Upright at the left of a chiller's front. It carries six louvres and the control panel, and ties base, deck and board carrier together.

Datum: floor, middle of the front; x right, y back, z up (mm).

- Louvres and control panel end at x = -118.5. Each louvre has a tab 12 x 1, 1 long, tilted 55 degrees from level, centred at y = 16; z = 81 to 331 in steps of 50.
- Base: top at z = 42.5, M4 clearance hole at (-129, 60).
- Deck: front face at y = 50, M4 thread at x = -129, z = 253.
- Board carrier: same face and x, M4 threads at z = 425 and 443.
- Side panel: inner face at x = -139, top flange from z = 453; its front post ends at y = 8, beside x = -119.
- Load: 20 N down from the deck.
- Visible from the front; 2,000 a year.

The louvres need a face square to the front, and deck and carrier need one parallel to it. One folded angle gives both: a web at x = -118.5 and a flange 17 mm wide turned outward, with its back at y = 50. The screws then sit behind the side panel's post, out of sight.

20 N asks little of the section, so 1 mm DC01 is enough. At 2,000 a year it is laser-cut and bent, and powder-coated after welding.

Six slots of 12.3 x 1.3 mm take the tabs with 0.3 mm of play and set the height and tilt of each louvre, so welding needs no angle gauge. The web starts at y = 8.5, 0.5 mm behind the post. At the bottom a strip 13.5 mm wide folds back into a foot with a press nut for the base screw. The top stops at z = 452.5, under the side panel's flange.

The part in build123d (millimetres):

```python
"""Left cheek. Upright that carries the louvres, the deck and the board carrier."""

from collections import namedtuple
from math import cos, radians, sin, tan
from build123d import *

X, Y, Z = Vector(1, 0, 0), Vector(0, 1, 0), Vector(0, 0, 1)
SIDES = (-1, 1)
ON_BASE = (Align.CENTER, Align.CENTER, Align.MIN)
DEPTH = 380
BOTTOM = 40
THIN, THICK = 1, 1.5                          # sheet; every inside radius is one thickness
LID_EDGE, SIDE_TOP = 455, 454
POST = {-1: -119, 1: 91}                      # inner edges of the front posts
POST_RETURN = 8
FRONT_GAP = 0.5
CHEEK = {s: POST[s] - s * FRONT_GAP for s in SIDES}
CHEEK_BACK, CHEEK_FLANGE = 50, 17
CHEEK_SCREW = {s: CHEEK[s] + s * 10.5 for s in SIDES}
BASE_Z = BOTTOM + THIN
BASE_TOP = BASE_Z + THICK
DECK_TOP = 265
REAR_OUT = DEPTH - THIN
REAR_IN = REAR_OUT - THICK
FOOT_X = 115
FOOT_Y = 27
LOUVRES = 6
LOUVRE_PITCH = 50
APRON = 19
SLOPE = 55
LIP, TAB, TAB_RUN = 6, 12, 27                 # a tab at each end sets a louvre in the cheeks
FRONT_X = (CHEEK[1] + CHEEK[-1]) / 2
UP_SLOPE = Vector(0, cos(radians(SLOPE)), sin(radians(SLOPE)))
WALL_Y = 99
WALL_FEET = [(s * 104, 110) for s in SIDES]
PORT_Z = 473
TRAY_BOSS = 9
PUMP_X = -20
PUMP_Y = 151
PUMP_FEET = [(x, y) for x in (-60, -32) for y in (-33, 33)]
COMP_Y = 135
COMP_FEET = [(x, y) for x in (-82.5, 82.5) for y in (-51, 51)]
MOUNT_H = 14
CONDENSER_Z = 156
PLATE_X = 100
SHROUD_Y = 296
FAN_DEPTH = 60
FAN_HOLES = 152.5
GUARD = 2
DRIER_X = 114
CLIP_Y = 218
CLIP_FOOT = 19
GAS_VALVE_AT = Vector(75, WALL_Y + 16, 355)
GAS_VALVE_FEET = [Vector(s * 22, WALL_Y - GAS_VALVE_AT.Y, 30) for s in SIDES]
Fixing = namedtuple("Fixing", "size through into head grip sheet at")
NUT_HOLE, CLEARANCE, WASHER = {3: 4.2, 4: 5.4, 6: 8.7}, {3: 3.4, 4: 4.5, 6: 6.6}, 1.6
HANDED = {-1: "Left", 1: "Right"}
FIXINGS = [Fixing(size, through, into, head, grip, sheet, at) for size, through, into, head, grip, sheet, points in [
    *[row for s, hand in HANDED.items() for row in [
        (4, ["Base"], f"{hand} end plate", -Z, THICK, THIN, [(s * 90, y, BASE_TOP) for y in (310, 362)]),
        (4, ["Shroud"], f"{hand} end plate", s * X, THIN, THIN, [(s * (PLATE_X + THIN), SHROUD_Y + 12, z) for z in (95, 217)]),
        (4, ["Base"], f"{hand} cheek", -Z, THICK, THIN, [(CHEEK_SCREW[s], CHEEK_BACK + 10, BASE_TOP)]),
        (4, [f"{hand} cheek"], "Deck", -Y, THIN, THICK, [(CHEEK_SCREW[s], CHEEK_BACK, DECK_TOP - 12)]),
        (4, [f"{hand} cheek"], "Board carrier", -Y, THIN, THIN, [(CHEEK_SCREW[s], CHEEK_BACK, z) for z in (425, 443)]),
        (4, ["Tank hood", "Drip tray", "Deck"], f"{hand} end plate", Z, THIN + TRAY_BOSS + THICK, THIN, [(s * 117, y, DECK_TOP - THICK) for y in (310, 358)]),
        (3, [f"{hand} side"], "Base", -Z, THIN, THICK, [(s * 128, y, BASE_Z) for y in (110, 280)]),
        (3, [f"{hand} side"], "Rear panel", Y, THIN, THICK, [(s * 132.5, REAR_OUT, z) for z in (86, 404)]),
        (3, [f"{hand} side"], "Board carrier", Z, THIN, THIN, [(s * 129, CHEEK_BACK + 10, SIDE_TOP - THIN)])]],
    (4, ["Tank hood", "Drip tray"], "Deck", Z, THIN + TRAY_BOSS, THICK, [(s * 117, 225, DECK_TOP) for s in SIDES]),
    (4, ["Pump", "Drip tray"], "Deck", Z, 3 + TRAY_BOSS, THICK, [(PUMP_X + x, PUMP_Y + y, DECK_TOP) for x, y in PUMP_FEET]),
    (4, ["Board carrier", "Drip tray"], "Deck", Z, THIN + TRAY_BOSS, THICK, [(*at, DECK_TOP) for at in WALL_FEET]),
    (4, ["Gas valve"], "Board carrier", Y, THICK, THIN, [tuple(GAS_VALVE_AT + at) for at in GAS_VALVE_FEET]),
    (4, ["Drier clip"], "Base", Z, 2, THICK, [(DRIER_X - CLIP_FOOT, CLIP_Y, BASE_TOP)]),
    (4, ["Right cheek"], "Gauge bracket", Y, THIN, THIN, [(CHEEK_SCREW[1], CHEEK_BACK - THIN, z) for z in (320, 350)]),
    (4, ["Rear panel"], "Base", Y, THICK, THICK, [(s * 119, REAR_IN, BASE_Z + 11) for s in SIDES]),
    (3, ["Lid"], "Rear panel", Y, THIN, THICK, [(s * 116, REAR_OUT, PORT_Z) for s in SIDES]),
    (3, ["Control panel"], "Lid", -Z, THIN, THIN, [(FRONT_X + s * 70, 13, LID_EDGE) for s in SIDES]),
    (4, ["Fan guard", "Fan"], "Shroud", -Y, GUARD + FAN_DEPTH, THIN,
     [(a * FAN_HOLES / 2, SHROUD_Y, CONDENSER_Z + b * FAN_HOLES / 2) for a in SIDES for b in SIDES]),
    (6, ["Leg"], "Base", -Z, 3 + WASHER, THICK, [(s * FOOT_X, FOOT_Y, BASE_Z) for s in SIDES]),
    (6, ["Compressor"], "Base", Z, MOUNT_H + 8 + WASHER, THICK, [(x, COMP_Y + y, BASE_TOP) for x, y in COMP_FEET])] for at in points]


def facing(at, way):
    """A place whose z points along way."""
    return Plane(Vector(at), z_dir=way).location


def rod(at, way, d, length, mode=Mode.ADD):
    with Locations(facing(at, way)):
        Cylinder(d / 2, length, align=ON_BASE, mode=mode)


def pierce(at, way, d, reach=4):
    """A hole through the sheet that lies at this point."""
    rod(Vector(at) - way * reach, way, d, 2 * reach, Mode.SUBTRACT)


def fixing_holes(name):
    for f in FIXINGS:
        if name == f.into or name in f.through:
            pierce(f.at, f.head, (NUT_HOLE if name == f.into else CLEARANCE)[f.size], f.grip + 3)


def bent_line(points, radii):
    """Straight runs with a tangent arc at each corner."""
    here = points[0]
    for a, corner, b, radius in zip(points, points[1:], points[2:], radii):
        before, after = (corner - a).normalized(), (b - corner).normalized()
        setback = radius * tan(radians(before.get_angle(after)) / 2)
        if (corner - before * setback - here).length > 1e-6:
            Line(here, corner - before * setback)
        here = corner + after * setback
        TangentArc(corner - before * setback, here, tangent=before)
    Line(here, points[-1])


def fold(plane, middle, start, end, t=THIN):
    """Folded sheet from the middle line of its section, between two stations along the axis normal to the plane."""
    points, axis = [Vector(p) for p in middle], Vector(*[abs(v) for v in plane.z_dir])
    ways = [(b - a).normalized() for a, b in zip(points, points[1:])]
    mitres = [Z.cross(a + b) * (t / 2 / (1 + a.dot(b))) for a, b in zip(ways[:1] + ways, ways + ways[-1:])]
    turns = [1 if a.cross(b).Z > 0 else -1 for a, b in zip(ways, ways[1:])]
    with BuildSketch(plane.offset(start * axis.dot(plane.z_dir))) as section:
        with BuildLine():
            for s in SIDES:
                bent_line([p + m * s for p, m in zip(points, mitres)], [t if turn == s else 2 * t for turn in turns])
            for i in (0, -1):
                Line(points[i] - mitres[i], points[i] + mitres[i])
        make_face()
    extrude(section.sketch, amount=end - start, dir=axis)


def front_section(run, z=0):
    """Middle line of a lip, its apron and the slope above it."""
    knee = Vector(0, THIN / 2, z + APRON - THIN / 2 * tan(radians(90 - SLOPE) / 2))
    return [(LIP, z + THIN / 2), (knee.Y, z + THIN / 2), (knee.Y, knee.Z), tuple(knee + UP_SLOPE * run)[1:]]


def tab_place(x, z=0):
    return Pos(x, *front_section(TAB_RUN, z)[-1]) * Rot(X=SLOPE)


s = -1

x, y, edge = CHEEK[s] + s * THIN / 2, CHEEK_BACK - THIN / 2, CHEEK[s] + s * CHEEK_FLANGE
with BuildPart() as cheek:
    fold(Plane.XY, [(x, POST_RETURN + 0.5), (x, y), (edge, y)], BASE_TOP + 12, SIDE_TOP - THIN - 0.5)
    fold(Plane.YZ, [(y, BASE_TOP + 20), (y, BASE_TOP + THIN / 2), (y + 18, BASE_TOP + THIN / 2)], *sorted((x + s * 3, edge)))
    with Locations(*[tab_place(x, BOTTOM + i * LOUVRE_PITCH) for i in range(LOUVRES)]):
        Box(2 * THIN, TAB + 0.3, THIN + 0.3, mode=Mode.SUBTRACT)
    fixing_holes(f"{HANDED[s]} cheek")

result = cheek.part
```
